- Cushions the belt of a tracked robot where it turns round the front wheel.
- Sits on an aluminium rim 110 in diameter and 36 wide. The rim's edges are chamfered by 1 on the inner side and 2.5 on the outer.
- The belt needs a running diameter of 124.
- The belt wraps the wheel by about 105°, with up to 1.67 kN of tension on each of two neighbouring wheels.
- Wet, gritty floors near fires, under cooling spray.
- It must not creep on the rim.
- 800 are needed each year.

Belt and rim leave 7 mm for the tyre. The tension presses it with 1,670 / (62 × 28.5) = 0.95 MPa, which solid natural rubber carries, and it stands up well to grit and repeated flexing. Its weak side is heat, so I count on the spray and treat the tyre as a wearing part.

It is a plain ring, pressed and cured right on the rim in a two-part mould, which is simple enough to pay at 800 a year. If it were cured on its own, its bore would vary by some tenths, far more than a film of bonding agent can make up. The ring is 32.5 long and covers exactly the cylindrical part of the rim between its chamfers. Both outer edges are rounded to 2 so that they don't peel against the belt.

The bore is 110.06. The 0.03 all round is the film of bonding agent, which goes on the rim before moulding, cures with the rubber and keeps the tyre from creeping.

The model, in CadQuery:

```python
"""Guide tyre."""

import cadquery as cq

GUIDE_D = 124
TYRE_T = 7
WHEEL_W = 36

diameter = GUIDE_D

bore = diameter / 2 - TYRE_T + 0.03
result = (
    cq.Workplane("XY", origin=(0, 0, 1))
    .circle(diameter / 2)
    .circle(bore)
    .extrude(WHEEL_W - 3.5)
    .edges(cq.selectors.RadiusNthSelector(-1))
    .fillet(2)
)
```
